A see-through housing tops a camera rover and carries its sensors. One a year. Heights are from its lower edge, which rests on boxes 600 x 400 mm over all. Inside it, a 4 mm deck of 592 x 392 mm lies on the boxes.

- Units inside need about 100 mm of height, and their lights should show.
- On top: a flat board of 424 x 256 mm with corners cut by 14 mm and a 2 kg laptop. Two ribs inside help carry it. M4 screws at x = +/-194, y = 25; two 3 mm laptop leads together at (221, -40).
- One scanner faces each side, mounted on a 45 degree slope: 60 mm square, four M3 on a 40 mm square, lead in the middle.
- One camera looks out over each corner from a 40 degree slope: two M3 screws 16 mm apart, and a lead.
- Brackets inside both long sides have M4 threads at x = +/-235, height 18.
- A stop button for a 22 mm hole, on the +y side at x = 130, height 48.
- Indoors, with temperature swings of some 20 K.

One clear housing doesn't justify a forming tool, so I fold it from a single 3 mm sheet of tinted acrylic. It is laser-cut with every hole and bent hot along straight lines, walls first. Cement would craze the stressed edges that laser and bending leave, so the housing is first annealed at about 75 C for three hours and cooled slowly. Then the open seams are filled with acrylic cement.

The inside is 165 mm high. Walls of 99 mm rise to four 45 degree slopes for the scanners, which leave a flat top of 462 x 262 mm inside for the laptop's board. Cutting the top's corners by 35 mm makes room for four facets at 40 degrees. Each has two 3.4 mm camera holes near its lower end and a 14 mm hole for the lead further up.

Acrylic grows by about 0.07 mm per metre and kelvin. Over the 470 mm between bracket screws, 20 K makes 0.7 mm, so the M4 screws pass 5.5 mm holes.

The model, in FreeCAD:

```python
"""Cover, drawn upside down: z = 0 is the inside of its top, z grows toward its lower edge, and y is reversed.

The heights among the constants put the lower edge at 550.
"""

import FreeCAD as App
import Part
from FreeCAD import Vector
from math import cos, radians, sin, sqrt, tan

EDGE = 0.5  # play at each side of the laptop
LENGTH, WIDTH = 600, 400
BOX_TOP_Z = 550
COVER_T, COVER_BEND, COVER_SEAM = 3, 3, 0.8
COVER_Z, COVER_DROP, COVER_CHAMFER, SLOPE, FACET_SLOPE = 715, 66, 35, 45, 40
COVER_U, COVER_V = LENGTH / 2 - COVER_T, WIDTH / 2 - COVER_T
TOP_U, TOP_V = COVER_U - COVER_DROP, COVER_V - COVER_DROP
DECK_T = 4
BRACKET_HOLE = 14
BRACKET_AT = (235, COVER_V - BRACKET_HOLE)
STOP_AT, STOP_HOLE = (130, 598), 22.3  # x and height, on the brief's +y side
SCANNER_AT = 43
SCANNER_PITCH = 40
CABLE_HOLE = 14
PIVOT_AT = 122
CAMERA_HOLE_AT = 52
YOKE_SCREWS = (-3, 13)
LAPTOP_SIZE = (359, 247, 14)
STOP_Y = 25
LAPTOP_CABLE_AT = (221, -40)
CLEAR = {3: 3.4, 4: 4.5, 5: 5.5, 6: 6.6}
CORNERS = {"front left": (-1, -1), "rear left": (1, -1), "rear right": (1, 1), "front right": (-1, 1)}


def grid(length, width):
    return [(x * length / 2, y * width / 2) for x in (-1, 1) for y in (-1, 1)]


class Flange:
    def __init__(self, at, heading, width, angle, outline, flanges=()):
        self.at, self.heading, self.width, self.angle = at, heading, width, angle
        self.outline, self.flanges = outline, flanges


def fold(outline, flanges, plane=App.Placement()):
    """Lists the solids of the sheet below the plane, and of each of its flanges, bent up."""
    solids = [outline.extrude(Vector(0, 0, -COVER_T)).transformed(plane.toMatrix())]
    for flange in flanges:
        root = plane * App.Placement(Vector(*flange.at, 0), App.Rotation(Vector(0, 0, 1), flange.heading - 90))
        hinge = Vector(0, 0, COVER_BEND)
        w = flange.width / 2
        cut = Part.Face(Part.makePolygon([Vector(-w, 0, -COVER_T), Vector(w, 0, -COVER_T), Vector(w, 0, 0),
                                          Vector(-w, 0, 0), Vector(-w, 0, -COVER_T)]))
        bend = cut.revolve(hinge, Vector(1, 0, 0), flange.angle)
        solids.append(bend.transformed(root.toMatrix()))
        bent = root * App.Placement(Vector(0, 0, 0), App.Rotation(Vector(1, 0, 0), flange.angle), hinge)
        solids += fold(flange.outline, flange.flanges, bent)
    return solids


def symmetric(points, holes=()):
    """An outline from its right half, bottom to top; holes are (x, y, diameter)."""
    points = points + [(-x, y) for x, y in points[::-1] if x]
    wires = [Part.makePolygon([Vector(x, y, 0) for x, y in points + points[:1]])]
    for x, y, d in holes:
        wires.append(Part.Wire(Part.makeCircle(d / 2, Vector(x, y, 0))))
    return Part.makeFace(wires, "Part::FaceMakerBullseye")


STOP_SCREW_U = LAPTOP_SIZE[0] / 2 + EDGE + BRACKET_HOLE


def cover_blank():
    """One sheet, drawn on its back: the top, four slopes with their walls, and four corner facets."""
    # the seams are filled with acrylic cement after bending, and drawn open
    back, facet_back = COVER_BEND * tan(radians(SLOPE / 2)), COVER_BEND * tan(radians(FACET_SLOPE / 2))
    reach = (2 * COVER_DROP + COVER_CHAMFER) / sqrt(2)  # from a facet's top edge out to the corner
    crease = COVER_DROP / tan(radians(FACET_SLOPE))  # and out to where the walls begin
    cut, lean = (reach - crease) * sqrt(2), cos(radians(FACET_SLOPE))
    slope_l, wall_h = COVER_DROP / sin(radians(SLOPE)) - 2 * back, COVER_Z - COVER_DROP - BOX_TOP_Z - back
    a, b, c = TOP_U - back, TOP_V - back, COVER_CHAMFER - 2 * back + facet_back * sqrt(2)
    top = symmetric([(a - c, -b), (a, c - b), (a, b - c), (a - c, b)],
                    [(way * STOP_SCREW_U, -STOP_Y, CLEAR[4]) for way in (-1, 1)] + [(LAPTOP_CABLE_AT[0], -LAPTOP_CABLE_AT[1], CABLE_HOLE)])
    scanner = [(0, SCANNER_AT - back, CABLE_HOLE)] + [(x, SCANNER_AT - back + y, CLEAR[3]) for x, y in grid(SCANNER_PITCH, SCANNER_PITCH)]
    brackets = [(way * BRACKET_AT[0], wall_h - DECK_T - BRACKET_HOLE, CLEAR[5]) for way in (-1, 1)]  # wide, for the acrylic to grow
    stop = [(-STOP_AT[0], wall_h + BOX_TOP_Z - STOP_AT[1], STOP_HOLE)]
    flanges = []
    for heading, at, half, holes in ((0, (a, 0), COVER_V, []), (90, (0, b), COVER_U, brackets), (180, (-a, 0), COVER_V, []), (270, (0, -b), COVER_U, brackets + stop)):
        upper, lower = half - COVER_DROP - COVER_CHAMFER - COVER_SEAM, half - cut - COVER_SEAM
        wall = symmetric([(lower, 0), (half - COVER_SEAM / 4, reach * tan(radians(FACET_SLOPE)) - COVER_DROP), (half - COVER_SEAM / 4, wall_h)], holes)
        slope = symmetric([(upper, 0), (lower, slope_l)], scanner)
        flanges.append(Flange(at, heading, 2 * upper, SLOPE, slope, [Flange((0, slope_l), 90, 2 * lower, 90 - SLOPE, wall)]))
    root = COVER_CHAMFER / sqrt(2) - COVER_SEAM
    facet = symmetric([(root, 0), (reach - crease - COVER_SEAM / 2, crease / lean - facet_back), (1, reach / lean - facet_back - 2)],
                      [(0, CAMERA_HOLE_AT - facet_back, CABLE_HOLE)] + [(0, PIVOT_AT + x - facet_back, CLEAR[3]) for x in YOKE_SCREWS])
    flanges += [Flange((sx * (a - c / 2), sy * (b - c / 2)), sy * (90 - 45 * sx), 2 * root, FACET_SLOPE, facet) for sx, sy in CORNERS.values()]
    return top, flanges


top, flanges = cover_blank()

solids = fold(top, flanges)

result = solids[0].multiFuse(solids[1:]).removeSplitter()
Part.show(result)
```
